The rear plate of a 25 kW water turbine generator, 300 a year, closes the shell's 344 H7 bore to IP54 and holds a floating 120 x 29 mm bearing, loaded with 1.7 kN, from 1 mm outside the joint face to 28 mm inside it. Nine M12 bolts on a 366 mm circle, one on top, pull with up to 48 kN each when hot; the upper five's 26 mm nut flanges, a cradle's cheek (outside 152 mm radius) and a 158 mm bearing cap with four M6 bolts on a 140 mm circle all seat 8 mm outside the joint face. A 119.9 mm mandrel passes through the bearing's seat at assembly, a 17 mm cable leaves sideways through an M25 x 1.5 gland 211 mm from the axis, and there are an M10 eye bolt, two M8 earth screws and an M12 x 1.5 drain to take.

At 300 a year a steel die for a 426 mm plate doesn't pay, so it is sand cast in A356 with 5° draft, heat treated, and machined where it mates. The 4 mm spigot and the bearing seat are turned in one holding, which keeps the bearing in line with the shell. The seat runs right through, because the mandrel has to pass.

The rim is 8 mm thick. Under a 26 mm flange on a 13.5 mm hole, 48 kN / 388 mm² gives 124 MPa; the casting yields at 165. Further in, the plate is 12 mm thick, with pockets down to 7 mm between six ribs. Bosses in the pockets give the M10 and M8 threads some 20 mm of depth, which a 7 mm floor couldn't.

The widest rib, 50 mm, carries the cable duct. At the gland its axis lies 16.5 mm outside the joint face, so 4 mm of metal remain between the M25 thread and that face.

The model, in build123d:

```python
"""Rear plate. The bearing's seat runs right through, so that it guides the mandrel on which the rotor goes in and out."""

from math import cos, radians, sin, tan
from build123d import *

HOUSING_LENGTH = 226
PLATE_D = 426
REAR_RIM = 8
PLATE_EDGE = 1
REAR_JOINT = -HOUSING_LENGTH / 2
LEAD_IN = 1
BROKEN = 0.5
RIBS = 9
RIB_PITCH = 360 / RIBS
TOP = 90
FIN_ROOT_R = 190
HOUSING_BORE = 344
BOLT_R = 183
BOLT_HOLE = 13.5
BOLT_ANGLES = [TOP + k * RIB_PITCH for k in range(-2, RIBS - 2)]
REAR_BEARING = (55, 120, 29, 75.8)  # ISO 15 size 6311, floating
REAR_BEARING_X = -114
SEAT_PLAY = 0.02
CREEP_GROOVE = (2.5, 4)
CAST_STOCK, CAST_FILLET, CAST_EDGE, DRAFT = 4, 3, 1.5, 5
SPIGOT_LENGTH, SPIGOT_WALL, SPIGOT_PLAY = 4, 6, 0.04  # H7/h6
POCKET_RIB = 12
POCKET_CORNER = 10
REAR_HUB_R, REAR_HUB_IN, REAR_RECESS_R = 75, 30, 81
REAR_RIBS, REAR_POCKET_R, REAR_POCKET_DEPTH = 6, (88, 140), 5
REAR_BACK = -REAR_RIM - CAST_STOCK
BAND_R, BAND_CORNER = 147, 16  # the milled seat of nuts and cradle
OUTLET_ANGLE, OUTLET_AXIS, OUTLET_LAND = -3, -16.5, 50  # the cable duct
OUTLET_FOOT, OUTLET_START, OUTLET_KNEE, OUTLET_FACE = 64, 84, 158, 211
OUTLET_SLOPE, OUTLET_BEND = 20, 40
OUTLET_R, OUTLET_WALL, OUTLET_BORE = 17, 5, 21
GLAND_D = 25
GLAND_PITCH = 1.5
GLAND_TAPPED = 12
GLAND_DRILLED = 17
GLAND_HEIGHT = 30
DRAIN_R = 170
DRAIN_ANGLE = TOP + 180
DRAIN_D = 12
PAD_D, PAD_FACE, PAD_BOSS, PAD_STOCK, PAD_TAPPED, PAD_DRILLED = 22, -15, 14, 2, 20, 23
EARTH_R = 114
EARTH_ANGLES = (-27, -49)
EARTH_D = 8
EARTH_CORE = 6.8
EYE_D, EYE_CORE, EYE_TAPPED, EYE_DRILLED = 10, 8.5, 19.5, 22  # DIN 580 M10
EYE_R = 117
EYE_BOSS_D = 24
EYE_BOSS_LENGTH = 28
CAP_BOLTS = 4
CAP_BOLT_START = 45
CAP_GROOVE = (1.5, 2.8)
REAR_RING_BORE = 124
REAR_BOLT_R = 70
REAR_BOLT_D = 6
REAR_BOLT_CORE, REAR_BOLT_TAPPED, REAR_BOLT_DRILLED = 5, 16, 19
UPRIGHT = (Align.CENTER, Align.CENTER, Align.MIN)
HANGING = (Align.CENTER, Align.CENTER, Align.MAX)


def polar(r, angle, z=0):
    return Vector(r * cos(radians(angle)), r * sin(radians(angle)), z)


def radius_of(point):
    return Vector(point.X, point.Y).length


def half_section(points):
    """The outline of a round piece: (r, z), or (r, z, radius) at a rounded corner."""
    with BuildSketch(Plane.XZ) as outline:
        with BuildLine():
            Polyline(*[corner[:2] for corner in points], close=True)
        make_face()
        for r, z, radius in [corner for corner in points if len(corner) == 3]:
            fillet(outline.vertices().sort_by_distance((r, z))[0], radius)
    return outline.sketch


def drill_point(d):
    return d / 2 / tan(radians(59))


def tapped_hole(d, tapped, core, drilled):
    """The room of a blind thread below z = 0, with its drill's point."""
    with BuildPart() as room:
        revolve(half_section([(0, 0), (d / 2, 0), (d / 2, -tapped), (core / 2, -tapped),
                              (core / 2, -drilled), (0, -drilled - drill_point(core))]), Axis.Z)
    return room.part


def lean(height):
    """How far a cast wall of that height leans."""
    return abs(height) * tan(radians(DRAFT))


def cast_rim(back, way):
    """(r, z) of a plate's rim and spigot as cast, from its back over the parting; way points into the machine."""
    face, tip = way * CAST_STOCK, way * (SPIGOT_LENGTH + CAST_STOCK)
    rim, outside, inside = PLATE_D / 2 + CAST_STOCK, HOUSING_BORE / 2 + CAST_STOCK, HOUSING_BORE / 2 - SPIGOT_WALL
    widest = rim + lean(back - face)
    return [(widest - lean(back / 2), back), (widest, back / 2), (rim, face), (outside + SPIGOT_LENGTH, face, CAST_FILLET),
            (outside, tip), (inside + lean(CAST_STOCK), tip), (inside - lean(SPIGOT_LENGTH), 0, CAST_FILLET)]


def turned_rim(back, way):
    """The same as turned: edge, rim, joint face and spigot."""
    rim, r, tip = PLATE_D / 2, (HOUSING_BORE - SPIGOT_PLAY) / 2, way * SPIGOT_LENGTH
    return [(rim - PLATE_EDGE, back), (rim, back + way * PLATE_EDGE), (rim, -way * BROKEN), (rim - BROKEN, 0),
            (r, 0), (r, tip - way * BROKEN), (r - BROKEN, tip)]


def pockets(radii, ribs, depth):
    """The hollows between a plate's ribs, which are given as angle: width."""
    with BuildPart() as hollows:
        with BuildSketch() as outline:
            Circle(radii[1])
            Circle(radii[0], mode=Mode.SUBTRACT)
            for angle, width in ribs.items():
                Rectangle(PLATE_D, width, rotation=angle, align=(Align.MIN, Align.CENTER), mode=Mode.SUBTRACT)
            fillet(outline.vertices(), POCKET_CORNER)
        extrude(amount=depth, taper=DRAFT)
        fillet(hollows.edges().group_by(Axis.Z)[-1], CAST_FILLET)
    return hollows.part


def level_edges(edges, z, radii):
    """Those edges that lie at the height z, between two radii."""
    level = edges.filter_by_position(Axis.Z, z - 0.01, z + 0.01)
    return level.filter_by(lambda edge: radii[0] - 1 < radius_of(edge @ 0.5) < radii[1] + 1)


def creep_seat(bearing, z):
    """(r, z) of the groove for the O-ring that keeps a bearing from creeping in its warm aluminium seat."""
    mouth, floor = bearing[1] / 2 - LEAD_IN, bearing[1] / 2 + CREEP_GROOVE[0]
    return [(r, z + side * CREEP_GROOVE[1] / 2) for r, side in ((mouth, -1), (floor, -1), (floor, 1), (mouth, 1))]


REAR_CREEP_X = REAR_BEARING_X + REAR_BEARING[2] / 2
REAR_SEAT_R = (REAR_BEARING[1] + SEAT_PLAY) / 2


def cap_groove(bore, face, way):
    """(r, z) of the groove for the O-ring under a cap; way points into the plate."""
    inside, outside, floor = bore / 2, bore / 2 + CAP_GROOVE[1], face + way * CAP_GROOVE[0]
    return [(inside, floor), (outside, floor), (outside, face - way), (inside, face - way)]


REAR_SEAT = [(REAR_SEAT_R + BROKEN, -REAR_RIM), (REAR_SEAT_R, BROKEN - REAR_RIM),
             (REAR_SEAT_R, REAR_HUB_IN - LEAD_IN), (REAR_SEAT_R + LEAD_IN, REAR_HUB_IN)]
REAR_RECESS = [(0, -REAR_RIM), (REAR_RECESS_R, -REAR_RIM), (REAR_RECESS_R, REAR_BACK + BROKEN),
               (REAR_RECESS_R + 2 * BROKEN, REAR_BACK - BROKEN), (0, REAR_BACK - BROKEN)]
REAR_CREEP_SEAT = creep_seat(REAR_BEARING, REAR_CREEP_X - REAR_JOINT)
GLAND_SEAT = Plane(polar(OUTLET_FACE, OUTLET_ANGLE, OUTLET_AXIS), z_dir=polar(1, OUTLET_ANGLE))
OUTLET_DRILLED = OUTLET_FACE - OUTLET_KNEE + 2 * CAST_FILLET
EARTH_PADS = [Pos(polar(EARTH_R, a, PAD_FACE)) * Rot(X=180) for a in EARTH_ANGLES]
REAR_EYE = Pos(polar(EYE_R, TOP, REAR_BACK)) * Rot(X=180)
REAR_BOSSES = [*[(pad, PAD_D, PAD_BOSS, (EARTH_D, PAD_TAPPED, EARTH_CORE, PAD_DRILLED)) for pad in EARTH_PADS],
               (REAR_EYE, EYE_BOSS_D, EYE_BOSS_LENGTH + REAR_BACK, (EYE_D, EYE_TAPPED, EYE_CORE, EYE_DRILLED))]


def duct(half_width, base):
    """The cable duct along +X: round-backed, level from the rim to its knee, then sinking toward the hub."""
    mouth, flank = PLATE_D / 2 + 2 * CAST_STOCK, polar(half_width, -DRAFT) + (0, OUTLET_AXIS)
    foot = flank.X + lean(base - flank.Y)
    with BuildPart() as body:
        with BuildLine(Plane.XZ) as path:
            FilletPolyline((mouth, OUTLET_AXIS), (OUTLET_KNEE, OUTLET_AXIS),
                           (OUTLET_FOOT, OUTLET_AXIS + (OUTLET_KNEE - OUTLET_FOOT) * tan(radians(OUTLET_SLOPE))), radius=OUTLET_BEND)
        with BuildSketch(Plane.YZ.offset(mouth)):
            with BuildLine():
                Polyline((flank.X, flank.Y), (foot, base), (-foot, base), (-flank.X, flank.Y))
                ThreePointArc((-flank.X, flank.Y), (0, OUTLET_AXIS - half_width), (flank.X, flank.Y))
            make_face()
        sweep(path=path.wire())
    return body.part


def rear_casting():
    """The rear plate as it leaves the sand."""
    mouth, hub, bore = PLATE_D / 2 + PAD_STOCK, REAR_HUB_IN + CAST_STOCK, REAR_SEAT_R - CAST_STOCK
    crown, floor, along = OUTLET_AXIS - OUTLET_R - 1, REAR_BACK + REAR_POCKET_DEPTH, Rot(Z=OUTLET_ANGLE)
    ribs = {a: POCKET_RIB if a else OUTLET_LAND for a in range(0, 360, 360 // REAR_RIBS)}
    bosses = []
    for face, d, inside, _ in REAR_BOSSES:
        x, y, z = face.position
        bosses += [(Pos(x, y, floor) * Rot(X=180), d, floor - z + PAD_STOCK), (Pos(x, y), d, inside)]
    with BuildPart() as hump:
        add(duct(OUTLET_R, 0))
        revolve(half_section([(0, REAR_BACK), (mouth, REAR_BACK), (mouth - lean(crown - REAR_BACK), crown), (0, crown)]),
                Axis.Z, mode=Mode.INTERSECT)
    with BuildPart() as channel:
        with BuildSketch(Plane.XZ):
            Polygon((OUTLET_START, 0), (OUTLET_START + lean(crown), crown), (OUTLET_KNEE - lean(crown), crown),
                    (OUTLET_KNEE, 0), align=None)
        extrude(amount=OUTLET_LAND / 2, both=True)
        add(duct(OUTLET_R - OUTLET_WALL, CAST_STOCK), mode=Mode.INTERSECT)
        walls = channel.faces().filter_by(lambda face: abs(face.normal_at().X) > 0.9)
        fillet(walls.edges().filter_by(lambda edge: edge.center().Z < -0.1), CAST_FILLET)
    with BuildPart() as casting:
        revolve(half_section([
            (bore, REAR_BACK), *cast_rim(REAR_BACK, 1), (REAR_HUB_R + lean(hub), 0, CAST_FILLET), (REAR_HUB_R, hub), (bore, hub),
            (bore - lean(hub - REAR_BACK / 2), REAR_BACK / 2)]), Axis.Z)
        add(Pos(Z=REAR_BACK) * along * pockets(REAR_POCKET_R, ribs, REAR_POCKET_DEPTH), mode=Mode.SUBTRACT)
        fillet(level_edges(casting.edges(), REAR_BACK, REAR_POCKET_R), CAST_EDGE)
        add(along * hump.part)
        fillet(level_edges(casting.edges(Select.LAST), REAR_BACK, (REAR_HUB_R, mouth)), CAST_FILLET)
        add(along * channel.part, mode=Mode.SUBTRACT)
        fillet(level_edges(casting.edges(), 0, (OUTLET_START, OUTLET_KNEE)), CAST_EDGE)
        for place, d, height in bosses:
            with Locations(place):
                Cone(d / 2 + lean(height), d / 2, height, align=UPRIGHT)
            fillet(casting.edges(Select.LAST).filter_by(GeomType.CIRCLE).sort_by(SortBy.RADIUS)[-1], CAST_FILLET)
    return casting.part


def band_outline(outside):
    """The milled seat of nuts and cradle, which leaves the plate's middle and the duct's land standing."""
    with BuildSketch() as band:
        Circle(outside)
        Circle(BAND_R, mode=Mode.SUBTRACT)
        Rectangle(2 * outside, OUTLET_LAND, rotation=OUTLET_ANGLE, align=(Align.MIN, Align.CENTER), mode=Mode.SUBTRACT)
        fillet(band.vertices().sort_by(radius_of)[:2], BAND_CORNER)
    return band.sketch


rim, beyond = turned_rim(-REAR_RIM, 1), PLATE_D
with BuildPart() as plate:
    add(rear_casting())
    # Rim, joint face and spigot; hub face, bearing seat and the cap's recess
    revolve(half_section([(rim[0][0], -beyond), *rim, (OUTLET_KNEE, SPIGOT_LENGTH), (OUTLET_KNEE, REAR_HUB_IN),
                          (beyond, REAR_HUB_IN)]), Axis.Z, mode=Mode.SUBTRACT)
    revolve(half_section([(0, -REAR_RIM), *REAR_SEAT, (OUTLET_START, REAR_HUB_IN), (0, beyond)]), Axis.Z, mode=Mode.SUBTRACT)
    revolve(half_section(REAR_CREEP_SEAT), Axis.Z, mode=Mode.SUBTRACT)
    revolve(half_section(cap_groove(REAR_RING_BORE, -REAR_RIM, 1)), Axis.Z, mode=Mode.SUBTRACT)
    revolve(half_section(REAR_RECESS), Axis.Z, mode=Mode.SUBTRACT)
    with Locations(Pos(Z=-REAR_RIM) * Rot(X=180)):
        with PolarLocations(REAR_BOLT_R, CAP_BOLTS, CAP_BOLT_START):
            add(tapped_hole(REAR_BOLT_D, REAR_BOLT_TAPPED, REAR_BOLT_CORE, REAR_BOLT_DRILLED), mode=Mode.SUBTRACT)
    extrude(Pos(Z=-REAR_RIM) * band_outline(beyond), amount=-CAST_STOCK, mode=Mode.SUBTRACT)
    chamfer(level_edges(plate.edges(Select.LAST), REAR_BACK, (BAND_R, FIN_ROOT_R)), BROKEN)
    # Gland seat
    with Locations(GLAND_SEAT):
        Box(PLATE_D, PLATE_D, GLAND_HEIGHT, align=UPRIGHT, mode=Mode.SUBTRACT)
        Cylinder(GLAND_D / 2, GLAND_TAPPED, align=HANGING, mode=Mode.SUBTRACT)
        Cylinder((GLAND_D - GLAND_PITCH) / 2, GLAND_DRILLED, align=HANGING, mode=Mode.SUBTRACT)
        Cylinder(OUTLET_BORE / 2, OUTLET_DRILLED, align=HANGING, mode=Mode.SUBTRACT)
    flat = plate.faces().filter_by(GLAND_SEAT).sort_by(Axis.X)[-1].outer_wire().edges().sort_by(Axis.Z)
    chamfer([*flat.filter_by_position(Axis.Z, -beyond, REAR_BACK + BROKEN), flat[-1]], BROKEN)
    for face, d, _, hole in REAR_BOSSES:
        with Locations(face):
            Cylinder(d / 2 + 1, PAD_STOCK, align=UPRIGHT, mode=Mode.SUBTRACT)
            add(tapped_hole(*hole), mode=Mode.SUBTRACT)
        chamfer(plate.edges().filter_by(GeomType.CIRCLE).filter_by(lambda edge: edge.arc_center == face.position), BROKEN)
    with Locations([polar(BOLT_R, a) for a in BOLT_ANGLES]):
        Hole(BOLT_HOLE / 2)
    with Locations(polar(DRAIN_R, DRAIN_ANGLE)):
        Hole(DRAIN_D / 2)

result = plate.part
```
